A glass culture vessel, 95 to 97 mm in outside diameter, is lowered by hand beside this part and pressed against it by a clamp from the front left; the part heats and cools it through a soft 2 mm pad that wants 0.2 mm of squeeze. From the vessel's axis (x right, y back), it takes from below a 10 x 70 mm, 100 W cartridge at (57, 32), an M4-stud thermal cut-out at (44, 51) that opens at 100 °C, an M4-stud temperature sensor at (24, 58), and M5 fixing screws at (57, -28) and (0, 58). A hairpin of 6 mm water tube has its legs at (61, -8) and (61, 16). A carrier frame comes down around it and leaves x up to 72, y from -60 to 70 and 172 mm of height. Cultures reach 60 °C, the part is kept within 10 K of the set value and stays open to the touch, spills occur, and 300 are needed a year.

Heat must spread from one cartridge over a tall curved face, so aluminium is the natural choice. The section is the same all the way up, which suits an extrusion in 6063-T6: the die forms the hollow and both 6.2 mm channels for the water tube, which would otherwise be deep drilling. Lengths of 161 mm are sawn, milled, black anodised and laser-marked.

The hollow's radius is 49.8 mm: 48 for mid-size glass, plus the 2 mm pad, less 0.2 for squeeze. The block wraps the vessel's back and right side only, so the clamp can push from the opposite side and the culture stays visible.

A 5 mm wide chamfer at 30° leads the glass into the hollow, and a 2.5 mm one round the outside guides the carrier frame, which has only 2 mm to spare at the side.

The hairpin's bend lies in a slot 8 mm wide and 17 mm deep in the top, so nothing catches on it. The cartridge and all threads enter from below, away from spills. The slot itself catches liquid, and its two channels lead down through the block, so the tube is bedded in heat-conducting epoxy that fills channels and slot. Silicone sealant under the block closes the joint with the deck it stands on.

With a culture at 60 °C the bare block can reach 70 °C, and about 100 °C if the control fails, before the cut-out opens. Bare metal at 70 °C burns skin in about a second, and hands come close as the vessel is lowered. A hot block looks just like a cold one, so a 20 mm hot-surface sign (ISO 7010 W017) is laser-marked on its 28 mm wide front face, centred 70 mm up, with 4 mm to spare on each side. The laser bleaches the black anodising, so the sign stands out light and can't peel off when spills are wiped away. It only warns: the metal behind it still burns.

The part in OpenSCAD (millimetres):

```openscad
// Right block.
// After anodising, a 20 mm hot-surface sign is laser-marked on the front face, centred at x = 44, z = 70.

$fn = 96;

BORE = 90;
GLASS = 3;
BLOCK_H = 161;
BLOCK_OUTLINE = [[30, -43], [58, -43], [70, -31], [70, 55], [58, 67], [-10, 67], [-10, 30], [30, -20]];
LINER_T = 2;
LINER_SQUEEZE = 0.2;
LEAD_IN = 30;
CRADLE_LEAD = 5;
BLOCK_LEAD = 2.5;
BLOCK_SCREWS = [[57, -28], [0, 58]];
HEATER_AT = [57, 32];
CUTOUT_AT = [44, 51];
SENSOR_AT = [24, 58];
HEATER = [10, 70];
COIL_AT = [61, 4];
COIL_R = 12;
COIL_D = 6;
COIL_SLOT = [8, 17];
GLASS_R = BORE / 2 + GLASS;
CRADLE_R = GLASS_R - LINER_SQUEEZE + LINER_T;
CRADLE_FN = 192;
eps = 0.01;

// Round hole, drilled up from the bottom face.
module hole(d, depth) {
    translate([0, 0, -eps]) cylinder(d = d, h = depth + eps);
}

// Tapped blind hole in the bottom face, drilled three pitches deeper.
module blind(d, pitch, depth) {
    core = (d - pitch) / 2;
    floor_z = depth + 3 * pitch;
    rotate_extrude()
        polygon([[0, -eps], [d / 2, -eps], [d / 2, depth], [core, depth],
                 [core, floor_z], [0, floor_z + 0.6 * core]]);
}

// The cone that chamfers a hollow of radius r.
module lead_in(r, width, top) {
    height = width / tan(LEAD_IN);
    over = eps * tan(LEAD_IN);
    translate([0, 0, top - height - eps])
        cylinder(r1 = r - over, r2 = r + width + over, h = height + 2 * eps, $fn = CRADLE_FN);
}

// Wedges that chamfer the top edges of a counterclockwise outline.
module edge_lead(outline, width, top) {
    slope = 1 / tan(LEAD_IN);
    for (i = [0 : len(outline) - 1]) {
        p = outline[i];
        side = outline[(i + 1) % len(outline)] - p;
        translate([p[0], p[1], top])
            rotate(atan2(side[1], side[0]))
                rotate([90, 0, 90])
                    linear_extrude(norm(side))
                        polygon([[-1, -(width + 1) * slope], [width + 1, slope], [-1, slope]]);
    }
}

module coil_ends() {
    for (y = [-COIL_R, COIL_R])
        translate(COIL_AT + [0, y]) children();
}

module block_section() {
    difference() {
        offset(r = 1) offset(delta = -1)
            difference() {
                polygon(BLOCK_OUTLINE);
                circle(CRADLE_R, $fn = CRADLE_FN);
            }
        coil_ends() circle(COIL_D / 2 + 0.1);
    }
}

difference() {
    linear_extrude(BLOCK_H) block_section();
    edge_lead(BLOCK_OUTLINE, BLOCK_LEAD, BLOCK_H);
    lead_in(CRADLE_R, CRADLE_LEAD, BLOCK_H);

    // the coil's bend lies sunk in the top
    translate([0, 0, BLOCK_H - COIL_SLOT[1]])
        linear_extrude(COIL_SLOT[1] + eps)
            hull() coil_ends() circle(d = COIL_SLOT[0]);

    translate(HEATER_AT) hole(HEATER[0], HEATER[1] + 0.2);
    for (at = BLOCK_SCREWS) translate(at) blind(5, 0.8, 12);
    for (at = [CUTOUT_AT, SENSOR_AT]) translate(at) blind(4, 0.7, 8);
}
```
